Carries the fuses and radio gear at the rear of a robot's body, under 1 kg in all.

Datum: centre line, rail tops; y runs rearward from the first threads.
- M5 threads in two 25 mm wide rails: x = ±171.5, y = 0 and 60.
- Main fuse, M4 threads in its base at (-5, 26) and (25, 26); its studs stand 38 mm high.
- Fuse block, M4 at (100, 29) and (124, 29); 28 mm high.
- Circuit board on 8 mm standoffs with a 4.2 mm shank, at (-136, -6), (-60, -6), (-136, 42) and (-60, 42).
- Receiver, 44 x 20 mm, taped down at (-100, 60).
- Cover 17 mm above the rails; motor plugs up to 63 mm below them, and an 11 mm battery lead up to 45.5 mm below them.
- Batteries end at y = -17; a cross rail starts at 99. Walls at x = ±184.
- 40 a year.

The fuse is the tallest unit. On a flat plate across the rails its studs would end 40 mm up, and the cover is only 17 mm up. So the tray hangs between the rails like a hat turned over: its underside lies 37 mm below their tops. The studs then end 3 mm above the rails, which leaves 14 mm for nuts and leads. The motor plugs stay 26 mm below, and the battery lead 8.5 mm.

For so little weight, 2 mm of 5052-H32 is enough. This alloy folds without cracking at an inside radius of 2 mm. The laser cuts the blank with every hole, and four parallel bends finish it.

The tray is 84 mm long, from y = -12 to 72. Its ears reach to 2 mm from the walls. The rail holes are 6.6 mm for M5 screws, so the tray settles on a frame that is slightly out. The fuse holes are 4.5 mm, and the standoffs press into 4.2 mm holes.

The part in FreeCAD (millimetres):

```python
"""Radio tray.

y = 0 is the body's middle, 175 mm ahead of the first threads; z = 0 is the tray's underside, 37 mm below the rail tops.
"""

import FreeCAD as App
import Part
from FreeCAD import Vector

BODY_W = 406
BOTTOM = 143
SIDE_H = 195
SIDE_T = 19
TOP = BOTTOM + SIDE_H
INNER_X = BODY_W / 2 - SIDE_T
CLEAR = {3: 3.4, 4: 4.5, 5: 5.5, 6: 6.6, 8: 9}
TUBE = 25
END_RAIL_H = 40
RAIL_X, RAIL_Z = INNER_X - TUBE / 2, TOP - END_RAIL_H + TUBE / 2
RAIL_TOP = RAIL_Z + TUBE / 2
RADIO_TRAY_NUTS = (175, 235)
TRAY_X, TRAY_EDGE = 152, 182
RADIO_TRAY = (163, 247, 286, 2, 2)
FUSE_AT = (10, 201)
FUSE_FEET = ((-15, 0), (15, 0))
FUSE_BLOCK_AT = (112, 204)
FUSE_BLOCK_FEET = ((-12, 0), (12, 0))
BOARD_AT = (-98, 193)
BOARD_HOLES = [(x, y) for x in (-38, 38) for y in (-24, 24)]


def tray_section(tray):
    """A hat section that hangs between the top rails; its underside is z = 0."""
    start, end, underside, thickness, bend = tray
    drop, inner = RAIL_TOP - underside, TRAY_X - thickness
    lower = [(TRAY_X, 0), (TRAY_X, drop), (TRAY_EDGE, drop)]
    upper = [(TRAY_EDGE, drop + thickness), (inner, drop + thickness), (inner, thickness)]
    outline = lower + upper + [(-x, z) for x, z in reversed(lower + upper)]
    points = [Vector(x, start, z) for x, z in outline]
    section = Part.Face(Part.makePolygon(points + points[:1])).extrude(Vector(0, end - start, 0))
    middle = (start + end) / 2
    for corners, radius in (((lower[1], upper[2]), bend), ((lower[0], upper[1]), bend + thickness)):
        places = [Vector(s * x, middle, z) for x, z in corners for s in (1, -1)]
        edges = [e for e in section.Edges if any(e.CenterOfMass.distanceToPoint(p) < 0.01 for p in places)]
        section = section.makeFillet(radius, edges)
    return section


def shifted(points, at):
    return [(x + at[0], y + at[1]) for x, y in points]


def holes(points, diameter):
    return [Part.makeCylinder(diameter / 2, 60, Vector(x, y, -10)) for x, y in points]


RADIO_TRAY_SCREWS = shifted(FUSE_FEET, FUSE_AT) + shifted(FUSE_BLOCK_FEET, FUSE_BLOCK_AT)
STANDOFFS, STANDOFF_D = shifted(BOARD_HOLES, BOARD_AT), 4.2

tray = tray_section(RADIO_TRAY)
tray = tray.cut(
    holes([(s * RAIL_X, y) for s in (1, -1) for y in RADIO_TRAY_NUTS], CLEAR[6])
    + holes(RADIO_TRAY_SCREWS, CLEAR[4])
    + holes(STANDOFFS, STANDOFF_D)
)

result = tray
Part.show(result)
```
